- Carries a prosthetic thumb and swings it across the palm by 100°. 30 a year.
- Datum: the swing's axis is Z, from the lower end of the palm's 50 mm long cut-out; X out of the palm's edge, Y to the back. The palm's wall is at x = -4.
- Hinge: 2.9 mm pins in both ends, both put in from below, the lower up to z = 14, the upper from z = 35.5, which must not drop.
- Thumb: a 12 mm tongue of 9.6 mm radius on a 2.9 mm pin, with fastening faces 18 mm apart, centred at (19.4, 6.4, 37.6). The thumb leans 33° outward and 20° to the front. From 16.5° further out it bends by 60° toward the palm, about a pin that runs front to back. Its heel needs a stop when open. A torsion spring of 0.5 mm wire round its pin opens it, and rests with a 14.5 mm long leg in the carrier.
- Drive link: 2.5 mm thick, 6 mm eye at (-6.6, 4.5), z = 8.2 to 10.7, turning on a flanged brass bush that ends at z = 11, which a 2.2 mm tapping screw draws tight on the carrier.
- Two 1 mm lines in 2.4 mm liners with 3.2 mm ferrules cross the hinge at z = 19 to 26; up to 110 N.

The lines must cross the hinge without being pulled by the swing, so they pass within 2 mm of its axis. That is why the hinge has two short pins: between them a gate 7.2 mm high is open for the liners. Each liner's ferrule seats inside the carrier, and only the bare line goes on to the thumb. Both lines' eyes are flared to a 2 mm radius. The opening line turns by over 40° in its eye, where a sharp edge would chafe it. Its flare lies at the bottom of a 4 mm wide recess, so that no lip is left in front of it.

The inner edge is a barrel of 3.6 mm radius round the axis, which clears the palm's wall by 0.4 mm. A small screw under the upper pin keeps it from dropping.

The body is 22 mm thick, to hold a fork with a 12.6 mm slot at the thumb's double lean. Inside the fork, a ramped stop beside the closing line takes the open thumb's heel. A 2 mm hole in the fork's floor takes the spring's leg.

A lug 8 mm from the axis carries the link's eye from above.

Such a shape can't be milled simply, but prints well in PETG. It stands on its upper end, with support, and hinge and fork are then reamed to 3 mm.

CAD program (CadQuery, mm):

```python
"""Thumb carrier. Z is the swing's axis, X points out of the palm's edge."""

import math
import cadquery as cq

GAP = 0.3  # between printed faces that move or meet at a seam
SMALL_PILOT = 1.75
EYE_D = 1.6
CHANNEL_D = 2.0
FERRULE_SEAT = 3.4
MOUTH_R, MOUTH_ANGLE = 2, 60  # each line slides over this radius where it leaves its eye
COIL_GAP = 0.05
PIN_HOLE = 3
PIN_HEAD_D = 4.2
KNUCKLE_PIN_L = 19
POCKET_L = 50
BARREL_R, CARRIER_T, CARRIER_MID = 3.6, 22, 6.4
CARRIER = [(-4, 0.4), (5.5, 0.4), (17.5, 19.5), (27.3, 26), (27.3, 27.6), (16.8, 26.8), (13.8, 47.5), (-4, 47.5)]
FLUTES, FLUTE_D = [((14.6, 25), (11.6, 46)), ((13.2, 24.5), (10.8, 42)), ((11.8, 24), (10.2, 36)), ((1.5, 6), (12, 22.7))], 0.8  # fine ribs run between them, along the front's outer edges
LINE_GATE, GATE_LINES = (19, 26.2), (24.5, 21.9)  # where the lines cross the hinge, and the heights at which the closing and the opening one go on
SWING_PIN_TOP = 54.5
KEEPER_ANGLE, KEEPER_SEAT = 75, 8  # the screw under the upper pin
THUMB_AT = (19.4, 37.6)
THUMB_LEAN = 33
THUMB_POSE = 22
THUMB_TILT = 20  # out of the palm's plane, so that a swing of 90 sets it against the index finger, and one of 100 between index and middle finger
THUMB_BACK = 9.6
THUMB_TONGUE = 12
THUMB_PIN = 18
THUMB_EAR = 5
THUMB_BASE_RANGE = (-16.5, 43.5)
THUMB_HEEL_Y = -1
THUMB_HUB_R = 4.5
THUMB_STOP_X, THUMB_STOP = 2.4, [(THUMB_HEEL_Y, -11), (THUMB_HEEL_Y, -THUMB_HUB_R - GAP), (-3.5, -THUMB_HUB_R - GAP), (-7.5, -11)]
THUMB_SPRING, THUMB_SPRING_X = dict(wire=0.5, r=2.6, turns=6, bent=THUMB_POSE, leg=14.5), -4.05  # in the rear side of the thumb's tongue
MICRO_AT = (-17, 3.5, 26.5)
CRANK_Z = 15.5
LINK_T = 2.5
LINK_EYE = 6
LUG_R = 8
LUG_ANGLE = 146
LINK_Z = MICRO_AT[2] - CRANK_Z - GAP - LINK_T
SIDES = (-1, 1)


def block(x, y, z):
    """A box between two values on each axis."""
    return cq.Workplane("XY").box(x[1] - x[0], y[1] - y[0], z[1] - z[0], centered=False).translate((x[0], y[0], z[0]))


def peg(at, way, d, length):
    """A cylinder that starts at a point."""
    return cq.Workplane(obj=cq.Solid.makeCylinder(d / 2, length, cq.Vector(at), cq.Vector(way)))


def polar(r, degrees):
    return r * math.cos(math.radians(degrees)), r * math.sin(math.radians(degrees))


def turn(axis, degrees):
    return cq.Location((0, 0, 0), axis, degrees)


def placed(part, place):
    return cq.Workplane(obj=part.val().moved(place))


X_AXIS, Y_AXIS, Z_AXIS = (1, 0, 0), (0, 1, 0), (0, 0, 1)
THUMB_IN_CARRIER = cq.Location((THUMB_AT[0], CARRIER_MID, THUMB_AT[1])) * turn(Y_AXIS, THUMB_LEAN) * turn(X_AXIS, THUMB_TILT) * turn(Z_AXIS, -90)
THUMB_FORK = THUMB_IN_CARRIER * turn(X_AXIS, THUMB_LEAN)
BASE_SPRING = turn(X_AXIS, -THUMB_POSE) * cq.Location((THUMB_SPRING_X, 0, 0))
LUG = polar(LUG_R, LUG_ANGLE)
KEEPER_AT = (*polar(KEEPER_SEAT, KEEPER_ANGLE), SWING_PIN_TOP - KNUCKLE_PIN_L - 1.3)
KEEPER_WAY = cq.Vector(*polar(1, KEEPER_ANGLE), 0)


def spot(place, x=0.0, y=0.0, z=0.0):
    return cq.Vector(*(place * cq.Location((x, y, z))).toTuple()[0])


def coil_half(spring):
    """From the middle of a spring to each leg."""
    return (spring["turns"] + spring["bent"] / 360) * (spring["wire"] + COIL_GAP) / 2


def leg_hole(place, spring):
    """A spring's leg presses on the back of this hole"""
    at = (-coil_half(spring), spring["r"] + (spring["wire"] - CHANNEL_D) / 2, 0)
    return placed(peg(at, (0, 0, -1), CHANNEL_D, spring["leg"] + 0.5), place)


def mouth(at, way, d=CHANNEL_D):
    """Flares a channel's end, so that the line runs over no edge"""
    r, deep = d / 2, polar(MOUTH_R, MOUTH_ANGLE)[1]
    arc = [(r + MOUTH_R - u, deep - v) for u, v in (polar(MOUTH_R, MOUTH_ANGLE * share) for share in (0, 0.5, 1))]
    across = way.cross(cq.Vector(0, 1, 0)).normalized()
    return (
        cq.Workplane(cq.Plane(at, across, across.cross(way)))
        .moveTo(*arc[0])
        .threePointArc(arc[1], arc[2])
        .lineTo(0, 0)
        .lineTo(0, deep)
        .close()
        .revolve(360, (0, 0, 0), (0, 1, 0))
    )


CARRIER_LINES = [
    [cq.Vector(1.5, 1, GATE_LINES[0]), spot(THUMB_FORK, 0, -7.9, -4.1)],
    [cq.Vector(1.5, 1, GATE_LINES[1]), spot(THUMB_FORK, 0, -4.1, -10.7)],
]  # closing, opening
CARRIER_SEAT = 0.62  # share of each way that its liner fills
EYE_WAY, EYE_BACK = (CARRIER_LINES[0][1] - CARRIER_LINES[0][0]).normalized(), 1.8  # the closing line's eye is flared this far before its way's end
OPENING_EYE, OPENING_WAY = CARRIER_LINES[1][1], CARRIER_LINES[1][1] - CARRIER_LINES[1][0]  # the opening line's eye is flared at its way's end

front, back = -BARREL_R, CARRIER_T - BARREL_R
carrier = (
    cq.Workplane("XZ", origin=(0, front, 0))
    .polyline(CARRIER)
    .close()
    .extrude(-CARRIER_T)
    .edges(cq.selectors.BoxSelector((1, front - 1, 5), (15, back + 1, 15)))
    .fillet(6)
    .edges(cq.selectors.BoxSelector((14, front - 1, THUMB_AT[1] - 2), (17, back + 1, THUMB_AT[1] + 2)))
    .chamfer(1.5)
)
for (x0, z0), (x1, z1) in FLUTES:
    carrier = carrier.cut(peg((x0, front, z0), (x1 - x0, 0, z1 - z0), FLUTE_D, math.hypot(x1 - x0, z1 - z0)))

# Its inner edge is a barrel round the hinge
plan = (
    cq.Workplane("XY")
    .polyline([(0, front - 0.1), (40, front - 0.1), (40, back + 1), (-1, back + 1), (-BARREL_R + 0.1, 0.5), (0, 0)])
    .close()
    .extrude(60)
    .union(cq.Workplane("XY").circle(BARREL_R).extrude(60))
)
carrier = carrier.intersect(plan)
carrier = carrier.union(peg((0, 0, CARRIER[-1][1]), (0, 0, 1), 2 * BARREL_R - 0.4, POCKET_L - GAP - CARRIER[-1][1]))

# The fork for the thumb
ears = peg((-THUMB_PIN / 2, 0, 0), (1, 0, 0), 2 * THUMB_EAR, THUMB_PIN).union(
    block((-THUMB_PIN / 2, THUMB_PIN / 2), (-8, 0), (-THUMB_EAR + 0.1, THUMB_EAR - 0.1))
)
carrier = carrier.union(placed(ears, THUMB_FORK))
half = THUMB_TONGUE / 2 + GAP
slot = (
    cq.Workplane("YZ")
    .polyline([(-9, -4.5), (-12.6, 0.5), (-15.6, 10), (-15.6, 14), (8, 14), (8, 0)])
    .close()
    .extrude(half, both=True)
    .union(peg((-half, 0, 0), (1, 0, 0), 2 * THUMB_BACK + 1, 2 * half))
    .union(peg((-1.1, 0, 0), (1, 0, 0), 2 * THUMB_BACK + 3.2, 2.2))
    .union(block((0, 15), (-14, 8), (11, 15)))
)
carrier = carrier.cut(placed(slot, THUMB_FORK))
carrier = carrier.cut(placed(peg((-15, 0, 0), (1, 0, 0), PIN_HOLE, 30), THUMB_FORK))
for side in SIDES:
    carrier = carrier.cut(placed(peg((side * THUMB_PIN / 2, 0, 0), (side, 0, 0), PIN_HEAD_D + 1, 5), THUMB_FORK))
opened = THUMB_IN_CARRIER * turn(X_AXIS, THUMB_BASE_RANGE[0])  # the stop stands where the open thumb's heel comes to lie
stop = cq.Workplane("YZ", origin=(THUMB_STOP_X, 0, 0)).polyline(THUMB_STOP).close().extrude(half - THUMB_STOP_X)
carrier = carrier.union(placed(stop, opened))
carrier = carrier.cut(leg_hole(THUMB_IN_CARRIER * BASE_SPRING, THUMB_SPRING))

# The lines come in on the hinge
carrier = carrier.cut(block((-5, 4.2), (-5, 3), LINE_GATE))
for start, end in CARRIER_LINES:
    way = end - start
    carrier = carrier.cut(peg(start, way, FERRULE_SEAT, way.Length * CARRIER_SEAT))
    carrier = carrier.cut(peg(start, way, EYE_D, way.Length + 1))
carrier = carrier.cut(mouth(CARRIER_LINES[0][1] - EYE_WAY * EYE_BACK, EYE_WAY * -1, EYE_D))
carrier = carrier.cut(mouth(OPENING_EYE, OPENING_WAY.normalized() * -1, EYE_D))
carrier = carrier.cut(peg(OPENING_EYE, OPENING_WAY, 2 * MOUTH_R, 3))  # a recess, so that no lip is left in front of this flare
carrier = carrier.cut(peg((0, 0, -1), (0, 0, 1), PIN_HOLE, 60))
carrier = carrier.cut(peg(KEEPER_AT, KEEPER_WAY * -1, SMALL_PILOT, 10.3))
carrier = carrier.cut(peg(KEEPER_AT, KEEPER_WAY, 4.6, 15))

# The lug for the link
carrier = carrier.cut(peg((*LUG, -1), (0, 0, 1), LINK_EYE + 1, LINK_Z + LINK_T + GAP + 1))
lug = (
    cq.Workplane("XY", origin=(0, 0, LINK_Z + LINK_T + GAP))
    .center(LUG[0] / 2, LUG[1] + 1.5)
    .slot2D(math.hypot(LUG[0], 3) + LINK_EYE, LINK_EYE, math.degrees(math.atan2(3, -LUG[0])))
    .extrude(6.7)
)
carrier = carrier.union(lug)
carrier = carrier.cut(peg((*LUG, LINK_Z), (0, 0, 1), SMALL_PILOT, 11))

result = carrier
```
